A rover's gripper sits on the end of a light tube, which the wrist joint rolls about its own axis. This part joins tube and wrist.

- Wrist output: flange 46 mm across, pilot 16 mm and 2.5 mm high, four M3 threads 6 mm deep on a 36 mm circle. The joint's housing behind is 50 mm across; cables pass close outside it.
- Tube: 25 mm outside, 2 mm wall, aluminium. It should not be weakened by holes.
- The screws are put in from the tube's side, with the tube not yet fitted.
- Loads: 11 N m of roll at most, and about 3 N m of bending from gripper and sample.
- Room temperature, dry dust.
- Two a year.

With no holes allowed in the tube, I bond it into a socket. The socket is 25.1 mm in bore, which leaves 0.05 mm all round for adhesive, and 22 mm deep. Its area is about 1,730 mm², so 11 N m of roll shears the bond by only 0.5 MPa.

The piece is turned from 6061 bar, so socket and wrist pilot run true to each other. The base is 46 mm across, like the wrist's flange, and 5 mm thick. An M3 x 10 screw then has 5 mm of thread in the output. The 16 mm bore through the base fits over the pilot.

The screw heads limit the socket's outside. On a 36 mm circle a 5.5 mm head comes within 15.25 mm of the axis. The sleeve is therefore 29.5 mm across, which clears the heads by 0.5 mm and still has a 2.2 mm wall.

CAD program (CadQuery, mm):

```python
"""Forearm flange."""

import cadquery as cq

CLEAR = {2: 2.4, 2.5: 2.9, 3: 3.4, 4: 4.5, 5: 5.5, 6: 6.6}
LEAD_IN = 0.4
FLANGE_D, OUT_PCD, OUT_SCREWS, PILOT_D = 46, 36, 4, 16
FOREARM_D = 25
SOCKET_L = 22
FOREARM_FLANGE_T = 5

socket = FOREARM_D + 0.1
flange = (
    cq.Workplane("XY")
    .circle(FLANGE_D / 2)
    .circle(PILOT_D / 2)
    .extrude(FOREARM_FLANGE_T)
    .edges("%CIRCLE")
    .chamfer(LEAD_IN)
)
collar = (
    cq.Workplane("XY", origin=(0, 0, FOREARM_FLANGE_T))
    .circle(29.5 / 2)
    .circle(socket / 2)
    .extrude(SOCKET_L)
    .faces(">Z")
    .edges()
    .chamfer(LEAD_IN)
)

result = (
    flange.union(collar)
    .faces("<Z")
    .workplane(origin=(0, 0, 0))
    .polarArray(OUT_PCD / 2, 45, 360, OUT_SCREWS)
    .hole(CLEAR[3], FOREARM_FLANGE_T)
)
```
